A drone's 5 g camera head hangs in a yoke under the nose, and this is the yoke's left half. Measure from the tilt axis at the aircraft's middle plane: x to the left, y toward the tail, z up.

The right half butts against it at x 0. The frame's flat underside is at z 19.4. It has a 2 mm peg, 1.5 mm long, at x 8, y -0.5, and a boss with a 1.35 mm cored hole at x 8, y 9.2. The servo sits inside the head, and its output shaft must be held still here. The shaft is 2.6 mm across and ends at x 15.6; from x 12.1 outward it has two level flats 2.0 mm apart, at z 1 and -1. It delivers 15 mN m at most.

The head reaches x 12.5 and sweeps a 12.5 mm radius above the axis. Within 2.5 mm of the axis its side reaches only x 12.0. Folded rotors limit the bracket to x 24 and y 14. Make 200,000 a year for dry outdoor use.

Torque and weight are small here; what matters is holding the shaft without play and clearing the head. I mould the half yoke in ABS with 1.0 mm walls, hollow and open toward the middle, so one core pulled along x forms the inside.

The cheek starts at x 13.1, 0.6 mm from the head, and ends at x 23.3. A 5 mm boss inside it stands out to x 12.2, 0.2 mm from the head's side there. It has a flatted socket with 0.02 mm of clearance a side, and grips the shaft over about 3.4 mm. That clearance alone would let the shaft turn about 1.4° each way, so each flat of the socket has two pointed crush ribs along it, at y 0.7 and -0.7. They are 0.06 mm high and overlap the shaft's narrower flats by 0.04 mm. At 15 N mm the ribs, 1.4 mm apart, carry about 11 N. The half is pushed onto the shaft sideways, so the joint needs no screw.

The bridge stays above z 13, clear of the sweep. In its top a 2.1 mm hole takes the frame's peg and a 2.0 mm hole takes one 1.7 mm screw from below. Peg and screw are 9.7 mm apart and stop the half from turning.

CAD program (CadQuery, mm):

```python
"""Left bracket."""

import math
import cadquery as cq

WALL = 1.0
DRAFT = 0.8
PIN_DRAFT = 0.6
CHIN_Z = 42.4
TILT_AT = (0, -59.5, 23)
SPLINE_D = 2.6
SPLINE_FLAT = 2
SPLINE_END = 15.6
CRUSH, CRUSH_Y = 0.04, 0.7  # the socket's crush ribs: overlap with the shaft's flats, and distance from its axis
CHEEK_R, CHEEK_IN, CHEEK_OUT, BRIDGE_HALF, BRIDGE_Z, YOKE_BACK = 7.5, 13.1, 23.3, 14, 13.4, 13
BRACKET_SCREW, BRACKET_PEG = (8, -50.3), (8, -60)


def polar(radius, angle, centre=(0, 0)):
    return centre[0] + radius * math.cos(math.radians(angle)), centre[1] + radius * math.sin(math.radians(angle))


def pad(y0, y1, z0, z1, x0, x1):
    """A rectangular block from x0 to x1; it narrows by DRAFT on the way."""
    return (
        cq.Workplane("YZ", origin=(x0, (y0 + y1) / 2, (z0 + z1) / 2))
        .rect(y1 - y0, z1 - z0)
        .extrude(x1 - x0, taper=DRAFT)
    )


def post(d, x0, x1, draft):
    """A round boss or hole, d across at x0; it narrows by draft toward x1."""
    length = abs(x1 - x0)
    tip = d / 2 - length * math.tan(math.radians(draft))
    return cq.Workplane(obj=cq.Solid.makeCone(d / 2, tip, length, cq.Vector(x0, 0, 0), cq.Vector(x1 - x0, 0, 0)))


def cheek(x, top, inset):
    """The cheek's outline at x, moved inward by inset."""
    radius, bend = CHEEK_R + 0.2, 3
    back_y = YOKE_BACK - bend
    back = (back_y, (back_y * math.cos(math.radians(40)) - radius + bend) / math.sin(math.radians(40)))
    neck = (5.5 - bend, radius + bend)

    profile = cq.Workplane("YZ", origin=(x, 0, 0)).moveTo(0, radius - inset)
    step = (320 - 90) / 3
    for k in range(3):
        profile = profile.threePointArc(
            polar(radius - inset, 90 + step * (k + 0.5)), polar(radius - inset, 90 + step * (k + 1))
        )
    return (
        profile.lineTo(*polar(bend - inset, 320, back))
        .threePointArc(polar(bend - inset, 340, back), (YOKE_BACK - inset, back[1]))
        .lineTo(YOKE_BACK - inset, top - inset)
        .lineTo(5.5 + inset, top - inset)
        .lineTo(5.5 + inset, neck[1])
        .threePointArc(polar(bend + inset, 315, neck), (neck[0], radius - inset))
        .close()
        .val()
    )


def yoke(inset):
    """Half the camera bracket, from the middle out to the cheek; origin on the tilt axis."""
    top = CHIN_Z - TILT_AT[2] + (0 if inset else 1)
    narrowing = CHEEK_OUT * math.tan(math.radians(DRAFT))
    body = cq.Workplane(
        obj=cq.Solid.makeLoft(
            [cheek(-inset, top, inset), cheek(CHEEK_OUT - inset, top, inset + narrowing)], True
        )
    )
    if not inset:
        body = body.faces(">X").edges().fillet(0.5)
    bridge = pad(
        -4.5 + inset, 10 - inset, BRIDGE_Z - 0.3 + inset / 2 + inset, top - inset, -inset, BRIDGE_HALF - inset
    )
    return body.union(bridge)


top, wall_x = CHIN_Z - TILT_AT[2], CHEEK_OUT - WALL / 2

bracket = yoke(0)
stop = cq.Sketch().rect(3, 1.8).vertices().fillet(0.4).reset()
bracket = bracket.union(
    cq.Workplane("YZ", origin=(CHEEK_IN, 0, -7.9)).placeSketch(stop).extrude(CHEEK_OUT - 2 - CHEEK_IN, taper=DRAFT)
)
for z in (15, 17.5):
    bracket = bracket.union(pad(-5, -4.2, z - 0.5, z + 0.5, 0, BRIDGE_HALF - 5))
bracket = bracket.cut(pad(-20, 20, -20, BRIDGE_Z + 0.2, -1, CHEEK_IN))
bracket = bracket.cut(cq.Workplane("XY").box(31, 40, 30 - top, centered=False).translate((-1, -20, top)))
bracket = bracket.cut(yoke(WALL))

# socket of the servo's output
bracket = bracket.union(post(5, wall_x, CHEEK_IN - 0.9, PIN_DRAFT))
bracket = bracket.cut(
    cq.Workplane("YZ").rect(SPLINE_D + 2 * 0.02, SPLINE_FLAT + 2 * 0.02).extrude(SPLINE_END + 0.5)
)
bracket = bracket.cut(post(1.8, 0, wall_x - WALL / 2, PIN_DRAFT / 4))
crest = SPLINE_FLAT / 2 - CRUSH
for y in (CRUSH_Y, -CRUSH_Y):  # crush ribs, which take up the shaft's play
    for way in (1, -1):
        bracket = bracket.union(
            cq.Workplane("YZ", origin=(CHEEK_IN - 0.9, 0, 0))
            .polyline([(y - 0.1, way * (crest + 0.1)), (y, way * crest), (y + 0.1, way * (crest + 0.1))])
            .close()
            .extrude(SPLINE_END + 0.6 - (CHEEK_IN - 0.9))
        )

# What the top slide forms.
for (x, y), d in ((BRACKET_SCREW, 2), (BRACKET_PEG, 2.1)):
    bracket = bracket.cut(
        cq.Workplane("XY", origin=(x, y - TILT_AT[1], top)).circle(d / 2).extrude(-2)
    )

bracket = bracket.cut(
    cq.Workplane("YZ", origin=(CHEEK_OUT - 0.1, 0, 0)).rect(0.8, 3.6).extrude(1.1).edges("|X").fillet(0.35)
)

result = bracket
```
